Soft liner sometimes sags onto the lamps that cure it. Design a guard that holds it off the glass and shades the light as little as possible.

Measure from the lamp's axis and from the front face of the clamp behind it. The glass is 48 mm in diameter and runs from 78 to 272 mm in front of that face. The clamp has two 4.1 mm holes, parallel to the axis, 25 mm apart and 52 mm out from it, each 16 mm deep; set screws grip whatever goes in. A rim of 38 mm radius stands between 26 and 34 mm. The next lamp's space begins at 277 mm.

Expect 15 N at any point, the tip included, with no contact with the glass. The guard must spring back after a knock. Heat, UV and resin are constant. 240 a year.

Two thin rails joined at the tip shade little and leave no loose ends for the liner to catch. One length of 4 mm 301 spring wire makes the whole guard. Its ends go 13 mm into the clamp's holes, so nothing is welded and the wire keeps its temper.

From the clamp the rails run 52 mm off the axis, past the rim, then step out to 69 mm over the glass. They dip to 55 mm at the tip, which gives the liner a ramp. The outermost point is 274 mm from the clamp, 3 mm short of the next lamp's space. All bends have an 8 mm radius.

At the tip, 15 N bends the pair by 15 × 272³ / (3 × 193,000 × 25.1) = 21 mm, and 29 mm is free above the glass. Wire of 3 mm would move 66 mm and hit it. The stress is about 325 MPa, so the hoop springs back.

The model, in CadQuery:

```python
"""Guard hoop. Springy guard that keeps a sagging liner off the lamp.

y runs forward along the lamp and z outward. The lamp's axis lies at x = 0, z = -21, and the clamp's front face at y = 148; CLAMP_Y is its rear face.
"""

import cadquery as cq

CLAMP_Y = 132
HOOP_WIRE, HOOP_W, HOOP_Z, HOOP_BEND = 4, 25, 31, 8
HOOP_SIDE = [(CLAMP_Y + 3, HOOP_Z), (215, HOOP_Z), (252, 48), (385, 48), (420, 34)]
HOOP_PATH = [(s * HOOP_W / 2, y, z) for s in (-1, 1) for y, z in HOOP_SIDE[::-s]]

path = cq.Wire.makePolygon([cq.Vector(*p) for p in HOOP_PATH]).fillet(HOOP_BEND)
hoop = cq.Workplane("XZ", origin=HOOP_PATH[0]).circle(HOOP_WIRE / 2).sweep(path)

result = hoop
```
